The upper end of each pendulum lobe in our ball robot is closed by two covers that meet in the middle. This is the left one. Datum: ball centre, x to the right, y up, z outward.

It stands on a tray's rim at z 63, which follows a 214 mm radius and ends at x −178. The rim has an M4 insert at (−51, 197), and a notch centred 33° left of the top: an arc of 55.3 mm radius, 7.3 mm deep. A lower cover ends at y 0; its tab offers an M4 insert at (−21, 8), in a face at z 180. The right cover begins at x 0.15.

Motor controllers underneath reach (−63.5, 73, 151). The lobe must pass lengthways through a bore of 202 mm radius, so no screw head may stand out. It carries no load but its own in 5 g knocks. Four a year.

Only two screws hold this cover, so its shape has to do the rest. It is a 2.5 mm shell: a cylinder of 189 mm radius about the long axis, blended by 40 mm into a sphere that comes down on the rim at 214 mm. That passes the bore with 13 mm to spare and clears the controllers by more than 20 mm.

A tongue on the lower edge dips 7 mm into the tray's notch, with 0.3 mm play, and keeps the long free edge from sliding along the rim.

The screw at the rim sits at the bottom of a deep well with a 4 mm seat. Higher up the shell curves away inwards, so from z 105 the well is simply open to the outside, and a long key reaches it. The second screw lies in a recess over the lower cover's tab.

A 0.15 mm setback in the middle leaves half of a 0.3 mm seam. Curves, well and tongue come out of nylon powder in one piece, without supports.

CAD program (CadQuery, mm):

```python
"""Left nose cover."""

from math import atan2, degrees
import cadquery as cq

SLOT_HALF = 43
PLATE_T = 20
PLATE_TOP = SLOT_HALF + PLATE_T
LOBE_R = 189
REACH = 254
NOSE_R = 214
COVER_T = 2.5
COVER_BLEND_R = 40
SEAM = 0.3
SCALLOP_ANGLE, SCALLOP_R, SCALLOP_DEPTH = 33, 55, 7
COVER_BOSS_D, COVER_SEAT = 13, 4
NOSE_SCREW, CREST_SCREW, CREST_TAB_AT = (51, 197), (21, 8), 180
NOSE_MOUTH_AT = 105  # from here on a nose screw's well is open to the outside, so its wall ends 2.3 mm thick
THREAD = {3: (0.5, 2.5, 3.4, 6.2), 4: (0.7, 3.3, 4.5, 8), 5: (0.8, 4.2, 5.5, 9.5), 6: (1, 5, 6.6, 11), 8: (1.25, 6.8, 9, 14), 10: (1.5, 8.5, 11, 18)}


def screw_hole(size, counterbore_depth, depth=REACH):
    counterbore = (
        cq.Workplane("XY", origin=(0, 0, LOBE_R - counterbore_depth))
        .circle(THREAD[size][3] / 2)
        .extrude(counterbore_depth)
    )
    return (
        cq.Workplane("XY", origin=(0, 0, LOBE_R))
        .circle(THREAD[size][2] / 2)
        .extrude(-depth)
        .union(counterbore)
    )


def nose_body(wall=0.0):
    """The upper end of a lobe, or the room inside its cover: a cylinder blended into a sphere."""
    lobe = cq.Workplane("XZ").cylinder(2 * REACH, LOBE_R - wall)
    upper_end = cq.Workplane("XY", origin=(0, -10, PLATE_TOP - 10)).box(
        2 * REACH, REACH, REACH, centered=(True, False, False)
    )
    return (
        cq.Workplane("XY", origin=(0, 0, PLATE_TOP))
        .sphere(NOSE_R - wall)
        .rotate((0, 0, 0), (0, 0, 1), -90)
        .intersect(lobe)
        .intersect(upper_end)
        .edges("%BSPLINE")
        .fillet(COVER_BLEND_R - wall)
    )


def scallop(side, play=0.0):
    """Where a tongue of the nose cover dips into the rim of the tray."""
    return (
        cq.Workplane("XZ", origin=(0, NOSE_R, PLATE_TOP + SCALLOP_R - SCALLOP_DEPTH))
        .circle(SCALLOP_R + play)
        .extrude(10, both=True)
        .rotate((0, 0, 0), (0, 0, 1), -side * SCALLOP_ANGLE)
    )


def boss_columns(places, low):
    """Columns that rise from the height low to beyond the cover."""
    return (
        cq.Workplane("XY", origin=(0, 0, low))
        .pushPoints(places)
        .circle(COVER_BOSS_D / 2)
        .extrude(LOBE_R)
    )


def nose_screw_well():
    """The nose screw's hole and counterbore, with the mouth that opens it to the outside."""
    x, y = NOSE_SCREW
    r = THREAD[4][3] / 2
    mouth = (
        cq.Workplane("YZ")
        .moveTo(-r, LOBE_R)
        .lineTo(-r, NOSE_MOUTH_AT + r)
        .threePointArc((0, NOSE_MOUTH_AT), (r, NOSE_MOUTH_AT + r))
        .lineTo(r, LOBE_R)
        .close()
        .extrude(-COVER_BOSS_D)
    )
    return (
        screw_hole(4, LOBE_R - PLATE_TOP - COVER_SEAT)
        .union(mouth)
        .rotate((0, 0, 0), (0, 0, 1), degrees(atan2(-y, -x)))
        .translate((x, y, 0))
    )


def make_right_nose_cover():
    room = (
        nose_body(COVER_T)
        .cut(boss_columns([NOSE_SCREW], 0))
        .cut(boss_columns([CREST_SCREW], CREST_TAB_AT))
    )
    tongue = (
        cq.Workplane("XY", origin=(0, 0, PLATE_TOP))
        .circle(NOSE_R)
        .circle(NOSE_R - COVER_T)
        .extrude(-SCALLOP_DEPTH)
        .intersect(scallop(1))
    )
    quarter = cq.Workplane("XY", origin=(SEAM / 2, SEAM, PLATE_TOP)).box(
        REACH, REACH, REACH, centered=False
    )
    crest_hole = screw_hole(4, LOBE_R - CREST_TAB_AT - COVER_T, 2 * COVER_BOSS_D)
    return (
        nose_body()
        .intersect(quarter)
        .cut(room)
        .union(tongue)
        .cut(nose_screw_well())
        .cut(crest_hole.translate((*CREST_SCREW, 0)))
    )


result = make_right_nose_cover().mirror("YZ")
```
